- 1,200,000 a year: four on each mini quadcopter, one on top of every motor pod.
- Job: keep the motor in its pod when someone pulls the propeller off its shaft. Allow 10 N upward.
- Datum: motor axis; z up from the tip of the landing foot, mm.
- Pod: its rim is a flat ring at z 20.1, 8.0 outside and 6.6 inside. Toward the arm, the groove for the motor's leads notches it from within, 1.5 wide and out to 3.76 from the axis.
- Motor: can 6.0 across, standing out of the pod to z 21.25, warm in flight. Shaft 0.8 across.
- Propeller hub: starts at z 22.6, 3.0 across there, and turns at up to 37,000 rpm. Nothing may touch it.
- The can should stay open to the air where possible.

The space between rim and propeller is 2.5 mm high, which leaves no room for threads or clips. The cap is a plain ABS ring with a roof, glued to the pod.

Its bore of 6.1 mm centres on the motor's can, so no separate register is needed. The roof is 1.0 mm thick and starts 0.05 mm above the can, so the motor can hardly lift before it is held. The top at z 22.3 leaves the propeller 0.3 mm.

The glued face on the rim is about 13 mm² after the vents and the leads' groove are taken off, so 10 N gives 0.8 MPa, a modest stress for a glued ABS joint.

Two vents, 1.7 mm wide and 0.9 mm high, open the can's side to the air. They start at the cap's lower edge, so the core forms them without slides. The hole for the shaft is 3.8 mm and leaves the middle of the can's end open. The outside has 1° of draft and a 0.3 mm chamfer.

CAD program (CadQuery, mm):

```python
"""Pod cap."""

import math
import cadquery as cq

DRAFT = 1.0
LEAD_IN = 0.3
LEAN = math.tan(math.radians(DRAFT))
PLAY = 0.1
POD_R = 4.5
POD_RIM = 20.1
COLLAR_R = 4.0
POD_TOP = 22.3
SHAFT_HOLE_R = 1.9
POD_VENT = (1.7, 0.9)
MOTOR_D = 6.0
MOTOR_TOP = 21.25
GLUE_GAP = 0.06


def cap_vents(reach=POD_R):
    width, height = POD_VENT
    foot = width / 2
    head = foot - height / math.tan(math.radians(85))
    return (
        cq.Workplane("XZ")
        .polyline([
            (-foot, POD_RIM),
            (foot, POD_RIM),
            (head, POD_RIM + height),
            (-head, POD_RIM + height),
        ])
        .close()
        .extrude(reach, both=True)
    )


def make_pod_cap():
    """It centres on the motor's can, is glued to the pod's rim, and keeps the motor in when a propeller is pulled off."""
    seat, ceiling, edge = (MOTOR_D + GLUE_GAP) / 2, MOTOR_TOP + PLAY / 2, COLLAR_R - (POD_TOP - POD_RIM) * LEAN
    return (
        cq.Workplane("XZ")
        .polyline([
            (seat + 0.02, POD_RIM),
            (COLLAR_R, POD_RIM),
            (edge, POD_TOP - LEAD_IN),
            (edge - LEAD_IN, POD_TOP),
            (SHAFT_HOLE_R, POD_TOP),
            (SHAFT_HOLE_R + 0.02, ceiling),
            (seat, ceiling),
        ])
        .close()
        .revolve(360, (0, 0, 0), (0, 1, 0))
        .cut(cap_vents())
    )


result = make_pod_cap()
```
